Job: tie the top of the robot's frame together, carry its mist mast and lid, and keep the tank from lifting. 200 a year.

Coordinates from the robot's axis, x left, y rear, in mm:
- four posts with M6 threads, at (±137, 5) and (±72, 120), carry the part;
- the mast's foot has an 84 mm spigot at (0, 112) and M4 threads at radius 54 round it, at 45° to the axes;
- the tank's filler neck, 100 across, comes up at (0, −38);
- the lid's four M4 screws stand at radius 60 round the filler, also at 45°, and are driven from above;
- the tank's top lies 5 below the posts' ends, with room for 7 mm foam pads at (±94, −36).

A push of 35 N at the mast's head, 466 mm up, is enough to start tipping the robot, so take that as the load. Inside the lid there is a radius of 178.

The mast brings in 35 N × 0.466 m = 16 N m. Across screws 76 mm apart, that pulls each of two with about 107 N, which is modest for M4. A 3 mm sheet of 5052 aluminium is enough of a base, and the laser cuts outline and holes in one go without tooling.

The outline wraps the four posts and the two large openings, and stays within a radius of about 175. Between the openings a web of almost 57 mm remains.

The filler's hole is 102 mm, 1 mm clear all round, so it also steadies the top of the tank. The mast's is 84.4, a close fit on the spigot. The lid's screws come from above where no hand reaches below, so their 5.4 mm holes take pressed-in clinch nuts. With the plate screwed down, the foam pads are squeezed from 7 to 5 mm and hold the tank.

The part in FreeCAD (millimetres):

```python
"""Top plate. It carries the mast and the lid, and holds the tank down."""

import math
import FreeCAD as App
import Part
from FreeCAD import Vector


def polar(radius, degrees, centre=(0, 0)):
    """The place at that angle from the front, toward +x."""
    return centre[0] + radius * math.sin(math.radians(degrees)), centre[1] - radius * math.cos(math.radians(degrees))


def mirrored(points):
    """An outline from its half on +x."""
    return points + [(-p[0], *p[1:]) for p in points[::-1]]


CLEAR = {3: 3.4, 4: 4.5, 5: 5.5, 6: 6.6}
CLINCH_HOLE = 5.4
FILL_Y = -38
FILL_HOLE = 102
MAST_Y = 112
LID_SCREWS = [polar(60, angle, (0, FILL_Y)) for angle in range(45, 360, 90)]
SHEET_T = 3
HEAD_POSTS = mirrored([(137, 5), (72, 120)])
TOP_OUTLINE = mirrored([(62, -114, 40), (155, 2, 20), (86, 132, 20), (38, 173, 30)])
UNION_SPIGOT = (42, 24)
UNION_SCREWS = [polar(54, angle) for angle in range(45, 360, 90)]


def outline(points):
    """The face within an outline."""
    spots = [Vector(x, y, 0) for x, y, radius in points]
    ways = [(b - a).normalize() for a, b in zip(spots, spots[1:] + spots[:1])]
    turns = []
    for k, spot in enumerate(spots):
        a, b = ways[k - 1], ways[k]
        radius = points[k][2]
        half = a.getAngle(b) / 2
        reach, sink = radius * math.tan(half), radius * (1 / math.cos(half) - 1)
        turns.append((spot - a * reach, spot + (b - a).normalize() * sink, spot + b * reach))
    edges = []
    for here, there in zip(turns, turns[1:] + turns[:1]):
        edges.append(Part.Arc(*here).toShape())
        edges.append(Part.LineSegment(here[-1], there[0]).toShape())
    return Part.Face(Part.Wire(edges))


def sized(d, spots, centre=(0, 0)):
    """Holes of one diameter, as (x, y, d)."""
    return [(centre[0] + x, centre[1] + y, d) for x, y in spots]


face = outline(TOP_OUTLINE)
thickness = SHEET_T
holes = [*sized(CLEAR[6], HEAD_POSTS), *sized(CLINCH_HOLE, LID_SCREWS), *sized(CLEAR[4], UNION_SCREWS, (0, MAST_Y)),
         (0, FILL_Y, FILL_HOLE), (0, MAST_Y, 2 * UNION_SPIGOT[0] + 0.4)]

plate = face.extrude(Vector(0, 0, thickness))
result = plate.cut([Part.makeCylinder(d / 2, thickness + 2, Vector(x, y, -1)) for x, y, d in holes])
Part.show(result)
```
